- Carries the upper pin of a chamber door, and passes 2 bar air from the frame into that pin.
- Datum: door centre on its front face; x right, y up, z forward.
- Frame plate: at z = -25 mm. M5 threads at x = -146, y = 131.75 and 160.25; 4 mm dowels stand out 6 mm at x = -128, same heights. Air port at (-165, 141), sealed by a 5 × 1.5 mm O-ring.
- Pin: 8 mm, vertical, axis at x = -165, z = -7.5. It is held tight in the block for 20 mm from y = 117.5 upward, and brings an 8.6 mm O-ring in with it.
- Room: door edges at x = -114.5 and y = 114.5; surrounding panel at x = -185 and y = 185, corner radius 28 mm.
- Load: 180 N sideways on the pin, 13 mm below the block, when someone leans on the open door.
- Deionised water splashes.
- 40 pieces yearly.

I rout the block from PP plate, which shrugs off the splashes. It is 57.5 × 55 mm and 25 mm thick, so it ends flush with the door. It keeps 3 mm from the door's edges, and a 21 mm outer corner follows the panel's opening.

The lead-in leaves 18.5 mm of the 20 mm seat to bear. The 180 N acts 13 + 1.5 + 18.5 / 2 = 23.75 mm from the middle of that, so the pressure peaks at 180 / (8 × 18.5) + 6 × 180 × 23.75 / (8 × 18.5²) = 10.6 MPa. PP bears that for a short push. The seat is reamed for the press fit. Past the lead-in the wall is 3.5 mm in front of it and 6 mm at its side.

Screws alone would let the pin's position wander. Two reamed 4 mm holes, 7 mm deep, sit on the dowels, and the two M5 heads are sunk 8 mm.

The air enters by a 3 mm hole from the back, with an 8 mm recess, 1.2 mm deep, for the port's O-ring. It meets a 4 mm hole that continues the pin seat. A 20° lead-in with rounded edges, 9.1 mm at its mouth, squeezes the pin's ring in without cutting it.

The model, in CadQuery:

```python
"""Upper hinge block."""

from math import radians, tan
import cadquery as cq

DOOR = 172.5  # half the door's width
DOOR_EDGE = 2
DOOR_FRONT = 14
DOOR_T = 15
HINGE = 55
HINGE_W = 57.5
HINGE_R = 21
HINGE_HEEL_R = 4
HINGE_SCREW_AT = 146
HINGE_SCREW_PITCH = 28.5
HINGE_SINK = 8
HINGE_SINK_D = 10
HINGE_DOWEL = (4, 12)  # two set each block on the face plate
HINGE_DOWEL_X = -128
HINGE_DOWEL_DEEP = 7
PIN_D = 8
PIN_IN = 20
AIR_BORE = 3
AIR_PORT_Y = 141
PIN_LEAD = (1.5, 20, 0.5)  # lead-in for the pin's O-ring, ISO 3601-2: length, angle, radius of its edges
FACE_Z = -11
PORT_SEAT = (8, 1.2)
PIN_X = DOOR_T / 2 - DOOR
HINGE_T = DOOR_FRONT - FACE_Z
CLEAR = {3: 3.4, 4: 4.5, 5: 5.5, 6: 6.6, 8: 9}
REAM_STOCK, DRILL_POINT = 0.2, 118

BLOCK_SEAT = (PIN_X, DOOR - HINGE, -DOOR_T / 2)
BLOCK_PORT = (PIN_X, AIR_PORT_Y, -HINGE_T)


def ream(plane, origin, d, depth):
    """A reamed blind hole along the plane's y, which ends in the drill's point."""
    pilot = (d - REAM_STOCK) / 2
    tip = depth + pilot / tan(radians(DRILL_POINT / 2))
    return (
        cq.Workplane(plane, origin=origin)
        .polyline([(0, 0), (d / 2, 0), (d / 2, depth), (pilot, depth), (0, tip)])
        .close()
        .revolve(360, (0, 0, 0), (0, 1, 0))
    )


def ring_lead_in(plane, origin, d, length, angle, r):
    """A cone with rounded edges at the mouth of a bore, which squeezes an O-ring as it goes in."""
    mouth = d / 2 + length * tan(radians(angle))
    half = (
        cq.Sketch()
        .polygon([
            (0, -r), (0, length + r), (d / 2, length + r), (d / 2, length),
            (mouth, 0), (mouth + r, 0), (mouth + r, -r), (0, -r),
        ])
        .vertices(cq.selectors.BoxSelector((d / 2 - r / 2, -r / 2, -1), (mouth + r / 2, length + r / 2, 1)))
        .fillet(r)
    )
    return cq.Workplane(plane, origin=origin).placeSketch(half).revolve(360, (0, 0, 0), (0, 1, 0))


part = (
    cq.Workplane("XY", origin=(HINGE - DOOR - HINGE_W / 2, DOOR - HINGE / 2, 0))
    .rect(HINGE_W, HINGE)
    .extrude(-HINGE_T)
    .edges("|Z and <X and >Y")
    .fillet(HINGE_R)
    .edges("|Z and >X and <Y")
    .fillet(HINGE_HEEL_R)
    .faces(">Z")
    .edges()
    .chamfer(DOOR_EDGE)
    .faces(">Z")
    .workplane(origin=(-HINGE_SCREW_AT, HINGE_SCREW_AT, 0))
    .rarray(1, HINGE_SCREW_PITCH, 1, 2)
    .cboreHole(CLEAR[5], HINGE_SINK_D, HINGE_SINK)
)

part = part.cut(ream("XY", BLOCK_SEAT, PIN_D, PIN_IN))
for y in (HINGE_SCREW_AT - HINGE_SCREW_PITCH / 2, HINGE_SCREW_AT + HINGE_SCREW_PITCH / 2):
    part = part.cut(ream("XZ", (HINGE_DOWEL_X, y, -HINGE_T), HINGE_DOWEL[0], HINGE_DOWEL_DEEP))

# air for the door seal
air_bore = cq.Workplane("ZX", origin=BLOCK_SEAT).circle((AIR_BORE + 1) / 2).extrude(AIR_PORT_Y - DOOR + HINGE + 2)
air_port = cq.Workplane("XY", origin=BLOCK_PORT).circle(AIR_BORE / 2).extrude(HINGE_T - DOOR_T / 2)
port_seat = cq.Workplane("XY", origin=BLOCK_PORT).circle(PORT_SEAT[0] / 2).extrude(PORT_SEAT[1])
part = part.cut(ring_lead_in("XY", BLOCK_SEAT, PIN_D, *PIN_LEAD)).cut(air_bore).cut(air_port).cut(port_seat)

result = part
```
